In a robot joint this part closes the grease-filled gear toward the motor and carries the motor shaft's rear bearing. Take the gear's fixed rim, 110 mm across, as zero and count toward the motor. The housing's ledge presses at +5 in a 110 mm bore. Twelve M4 screws on a 102 mm circle clamp gear, this part and housing together; the joint's peak of 150 N m passes through that clamp. The bearing, 42 mm outside, lies from -4.5 to +2.5 and must stay put both ways. A shaft seal, 37 mm outside and 4 mm wide, ends at +7. A 1.8 mm encoder lead passes through lengthwise, on the screw circle midway between two screws, with its plug already on. A 3 mm pin opposite it clocks the stack. We make 18,000 a year.

Nearly every surface is round about one axis, and bearing and rim must run true to each other, so I turn it from 6061-T6, then drill and slot it.

The rim is a 5 mm disc. Clamped by twelve M4 at, say, 4 kN each, friction carries 12 × 4,000 × 0.15 × 0.051 = 367 N m, over twice the peak. The hub in the middle is 48 mm across and runs from -8 to +7 mm. The bearing goes in from the gear's side against a shoulder, and a snap ring in a 43.2 mm groove holds it, with 2 mm of metal beyond the groove. The seal presses in from the motor's side, behind the same shoulder.

An O-ring groove 0.8 mm deep in the face toward the gear, inside the screw circle, keeps grease from the screw holes. The encoder lead gets a slot open at the edge, 3.2 mm wide, so it is laid in sideways and its plug needn't pass.

The part in build123d (millimetres):

```python
"""Large end plate. z runs toward the motor; the gear's rim, the brief's zero, is at z = -39."""

from math import cos, radians, sin, tan
from types import SimpleNamespace
from build123d import *

LEAD = 0.4  # lead-in chamfer
RACE_SEAT = 0.03  # play of a bearing in its seat, H7
KEY_D = 3
KEY_PRESS = 0.02
CLEAR = {2: 2.4, 3: 3.4, 4: 4.5, 5: 5.5, 6: 6.6, 8: 9}  # clearance holes
SUNK = {3: (6.72, 2), 4: (8.96, 2.5)}  # ISO 10642: head, key
TORX_CONE = 6.3
LARGE = SimpleNamespace(
    name="Large",
    r=57.5,  # housing
    face=-65,  # housing's output end
    neck=60,  # port's shoulder
    seam=13,  # shoulder to the neighbour, under the band
    gap=0.5,  # collar's end to the neighbour
    band=1.5,
    mouth=(8, 40.5, 59),  # height of the slanted mouth at the back, on the axis and over the port
    crown=65, crown_tilt=7, crown_r=700, lid_edge=7, lid_draft=3, skirt=2.5,
    post_r=49, post_angles=(45, 135, 225, 315), top_posts=(15, 6, 6, 15),
    wall=2.3, window=(22, -12, 40), ribs=(60, 90, 120, 240, 270, 300),
    spigot_r=52.5, spigot=11.5, seam_m=4, seam_screw=10, seam_n=10, seam_at=7, seam_head=SUNK[4][0],
    gear_size=25, gear_r=55, ring_h=18.5, rim_h=3, plate_h=5, ledge_h=8.5,
    gear_m=4, gear_screw=35, gear_pcr=51, gear_n=12, gear_pin=10,
    spline_r=42.5, pitch_r=32, pilot_r=33, cam_h=9, out_pcr=38.5, out_screw=12, out_n=16,
    journal_r=15, journal_fit=0.012, race_r=21, race_h=7, cam_r=16.5, rotor_r=14.5, brake_r=12.5, bore_r=10.5,
    snap=(21.6, 2.3, 1.5), shaft_seal_r=18.5, shaft_seal_h=4, preload_strip=0.5, flat=0.8,  # snap ring: groove's radius, width, thickness
    stator_r=42.5, stack_h=23, coil_h=5.5, air_r=31.5, stator_rim=2.2,
    deck=7, deck_h=3.5, pulpit_back=38.5, heat_angles=(244, 296), sleeve_r=9.5, sleeve_wall=2,
    star_root=17.5, star_tip=32, star_root_w=7, star_fillet=3, star_hub=19.5, star_hub_round=14,
    pin_at=29, shim_r=17.5, clip_h=1.2, groove_r=11.95, spring_h=2.4, spring_strip=1.35,
    encoder_r=19, guard_r=32, board_r=53, wire=2, reader_angle=105, motor_angle=270,
    plug_r=35.5, shaft_plug=(40, 70), brake_plug=(38, 202), tabs=(4.8, 6.3), anchor_r=27,
    rated=135, peak=150,  # the motor's 1.8 N m x 101 x 0.75, under the gear's limit of 140 for the mean torque; the controller limits the peak
)
SMALL = SimpleNamespace(
    name="Small",
    r=37.5,
    face=-46.7,
    neck=45,
    seam=8,
    gap=0.4,
    band=1,
    mouth=(13.5, 33.5, 39),
    crown=60, crown_tilt=0, crown_r=400, lid_edge=8, lid_draft=3, skirt=1.5,
    post_r=29.5, post_angles=(60, 180, 300), top_posts=(12, 12, 12),
    wall=2, window=(15, -7, 25), ribs=(),
    spigot_r=33, spigot=8, seam_m=3, seam_screw=8, seam_n=8, seam_at=3.3, seam_head=TORX_CONE,
    gear_size=14, gear_r=35, ring_h=13, rim_h=2.5, plate_h=4, ledge_h=6,
    gear_m=3, gear_screw=25, gear_pcr=32, gear_n=8, gear_pin=8,
    spline_r=25.5, pitch_r=18, pilot_r=19, cam_h=6, out_pcr=22, out_screw=8, out_n=8,
    journal_r=8.5, journal_fit=0.01, race_r=13, race_h=5, cam_r=9.5, rotor_r=8, brake_r=7, bore_r=5.75,
    snap=(13.4, 1.75, 1.2), shaft_seal_r=11.5, shaft_seal_h=3, preload_strip=0.3, flat=0.5,
    stator_r=25, stack_h=14, coil_h=4, air_r=17.5, stator_rim=1.6,
    deck=4, deck_h=3, pulpit_back=25.8, heat_angles=(), sleeve_r=5.25, sleeve_wall=1.5,
    star_root=10.5, star_tip=22, star_root_w=5, star_fillet=2, star_hub=11.5, star_hub_round=8,
    pin_at=19.5, shim_r=10, clip_h=1, groove_r=6.7, spring_h=1.5, spring_strip=0.8,
    encoder_r=13, guard_r=18, board_r=33.5, wire=1.6, reader_angle=97.5, motor_angle=260,
    plug_r=21.5, shaft_plug=(25, 138), brake_plug=(27, 212), tabs=(2.8, 4.8), anchor_r=14.5,
    rated=14, peak=28,  # the gear's limit for the mean torque, under the motor's 0.42 x 101 x 0.7; the controller limits the peak
)
SLIDE_RING = 0.5
BEAD_OUT = 2
BOARD_POST = 15
GUARD_POST = 20
BOARD_H, GUARD_H = 1.6, 1
SHIM_H, LINING_H, STAR_H, PRELOAD_H = 0.5, 0.8, 1.5, 1.4
SNAP_PLAY, SNAP_EDGE = 0.1, 2
CORD_GROOVE = 2
STATIC_CORD, STATIC_DEPTH, STATIC_GROOVE = 1, 0.8, 1.5  # O-rings at the gear's bolted faces and behind the tool connector
PILOT_H, PILOT_CORD_AT, TRACK_SEAT, TRACK_CLEAR = 3, 1.1, 0.7, 0.3  # the output flange's pilot, and its seat for the encoder's track
DISC_LIP = 0.5
DISC_GAP = 2
PULPIT_H = 10
READER_SLOT = 3.2
LANE_GAP = 0.2
SLEEVE_HEAD = 1.2
for j in (LARGE, SMALL):
    j.flange_low, j.flange_top = j.face - j.gap - j.spigot, j.face - 1
    j.seam_z = j.face - j.seam + j.seam_at
    j.out_seat = j.flange_low + j.gear_m + 0.5
    j.hub_top = j.flange_top + PILOT_H
    j.hub_floor = j.hub_top - j.race_h - PRELOAD_H
    j.cam_low = j.hub_top + 1.5
    j.ring_low = j.face + 0.5 + j.gear_m
    j.rim_low = j.ring_low + j.ring_h
    j.plate_low = j.rim_low + j.rim_h
    j.ledge = j.plate_low + j.plate_h
    j.race_low = j.ledge - 2.5 - j.race_h
    j.boss_low, j.boss_top = j.race_low - j.snap[2] - SNAP_EDGE, j.race_low + j.race_h + 0.5 + j.shaft_seal_h
    j.snap_groove = (j.race_low - j.snap[2], j.race_low + SNAP_PLAY)
    j.cord_z = j.hub_top - j.race_h / 2
    j.cord_groove = (j.cord_z - CORD_GROOVE / 2, j.cord_z + CORD_GROOVE / 2)
    j.pilot_groove = (j.flange_top + PILOT_CORD_AT - STATIC_GROOVE / 2, j.flange_top + PILOT_CORD_AT + STATIC_GROOVE / 2)
    j.hat_rim_r = j.spline_r + 2.5
    j.rim_cord_r = j.hat_rim_r + STATIC_CORD
    j.track_r, j.track_low = j.spline_r + TRACK_CLEAR, j.flange_top - TRACK_SEAT
    j.ceiling = j.deck - j.deck_h
    j.stack_top = j.ceiling - 1.5 - j.coil_h
    j.stack_low = j.stack_top - j.stack_h
    j.shim_low = j.deck + 1
    j.star_low = j.shim_low + LINING_H
    j.star_top = j.star_low + STAR_H
    j.spring_low = j.star_top + LINING_H
    j.pulpit = j.deck + PULPIT_H
    j.clip_low = j.spring_low + j.spring_h + SHIM_H
    j.board = j.deck + BOARD_POST
    j.shaft_top = j.board - DISC_GAP - DISC_LIP
    j.flat_r = j.brake_r - j.flat
    j.board_top = j.board + BOARD_H
    j.guard = j.board_top + GUARD_POST
    j.sleeve_low, j.sleeve_top = j.flange_low - SLEEVE_HEAD, j.guard + GUARD_H + 1.5
    j.gear_angles = [j.reader_angle + (k + 0.5) * 360 / j.gear_n for k in range(j.gear_n)]
    j.pin_angle = j.reader_angle + 180
    j.seat_r = j.race_r + RACE_SEAT / 2
    j.reader_r, j.reader_hole_at = j.gear_pcr - 1.5, j.gear_pcr - 0.8
    j.wire_r = j.board_r - 1.4  # leads rise here, through notches in the board's edge
    j.wire_bend, j.lane = 3.3 * j.wire, j.wire + LANE_GAP
    j.links = {"port": (j.plug_r, 0), "shaft": j.shaft_plug}
    j.plugs = {"motor": (j.plug_r, j.motor_angle), "encoder": (j.wire_r - 11, j.reader_angle), "brake": j.brake_plug}
    j.collar_r = j.r - j.band - SLIDE_RING
    j.bead_r = j.r + BEAD_OUT + 0.6  # the lid's bead, at the foot of its draft


def polar(r, angle, z=0):
    return (r * cos(radians(angle)), r * sin(radians(angle)), z)


def eased(corners):
    """Each corner (r, z) of a closed outline as points (r, z, radius of the arc that leads there). A third number chamfers the corner or, if negative, rounds it."""
    out = []
    for k, (r, z, *size) in enumerate(corners):
        if not size:
            out.append([(r, z, 0)])
            continue
        here = Vector(r, z)
        back, on = ((Vector(*other[:2]) - here).normalized() for other in (corners[k - 1], corners[(k + 1) % len(corners)]))
        radius = max(-size[0], 0)
        leg = radius / tan(radians(back.get_angle(on)) / 2) if radius else size[0]
        first, last = here + back * leg, here + on * leg
        out.append([(first.X, first.Y, 0), (last.X, last.Y, radius if back.cross(on).Z > 0 else -radius)])
    return out


def outline(corners, plane=Plane.XY):
    points = [point for corner in eased(corners) for point in corner]
    with BuildSketch(plane) as sketch:
        with BuildLine():
            for start, (*end, radius) in zip(points[-1:] + points, points):
                RadiusArc(start[:2], tuple(end), radius) if radius else Line(start[:2], tuple(end))
        make_face()
    return sketch.sketch


def half_section(outside, inside=()):
    """Half the section of a round piece, from its outside and inside, both listed upward."""
    return outline([*outside, *inside[::-1]], Plane.XZ)


def ring_section(inner, outer, low, high):
    return half_section([(inner, low), (outer, low), (outer, high), (inner, high)])


def end_plate_section(j):
    """The rear bearing lies between a shoulder and a snap ring; the shaft seal sits over it."""
    rim, boss, shoulder = j.gear_r - 0.01, j.race_r + 3, j.race_low + j.race_h
    outside = [(boss, j.boss_low, LEAD), (boss, j.plate_low), (rim, j.plate_low, 0.2), (rim, j.ledge, LEAD), (boss, j.ledge), (boss, j.boss_top, LEAD)]
    inside = [(j.seat_r, j.boss_low, LEAD), (j.seat_r, shoulder), (j.shaft_seal_r, shoulder), (j.shaft_seal_r, j.boss_top, LEAD)]
    return outside, inside


def gear_hole_sketch(j):
    """What runs through the gear's fixed rings: its screws, and an open slot into which the reader's lead is laid."""
    with BuildSketch(Plane.XY.offset(j.ring_low)) as holes:
        with PolarLocations(j.gear_pcr, j.gear_n, j.gear_angles[0]):
            Circle(CLEAR[j.gear_m] / 2)
        with PolarLocations(j.gear_pcr + 5, 1, j.reader_angle):
            SlotCenterToCenter(10, READER_SLOT)
    return holes.sketch


j = LARGE

with BuildPart() as plate:
    revolve(half_section(*end_plate_section(j)), Axis.Z)
    revolve(ring_section(j.race_r - 1, j.snap[0], *j.snap_groove), Axis.Z, mode=Mode.SUBTRACT)
    revolve(ring_section(j.rim_cord_r - STATIC_GROOVE / 2, j.rim_cord_r + STATIC_GROOVE / 2, j.plate_low, j.plate_low + STATIC_DEPTH), Axis.Z, mode=Mode.SUBTRACT)
    extrude(gear_hole_sketch(j), j.ledge - j.ring_low, mode=Mode.SUBTRACT)
    with Locations(polar(j.gear_pcr, j.pin_angle, j.ledge)):
        Hole((KEY_D - KEY_PRESS) / 2)

result = plate.part
```
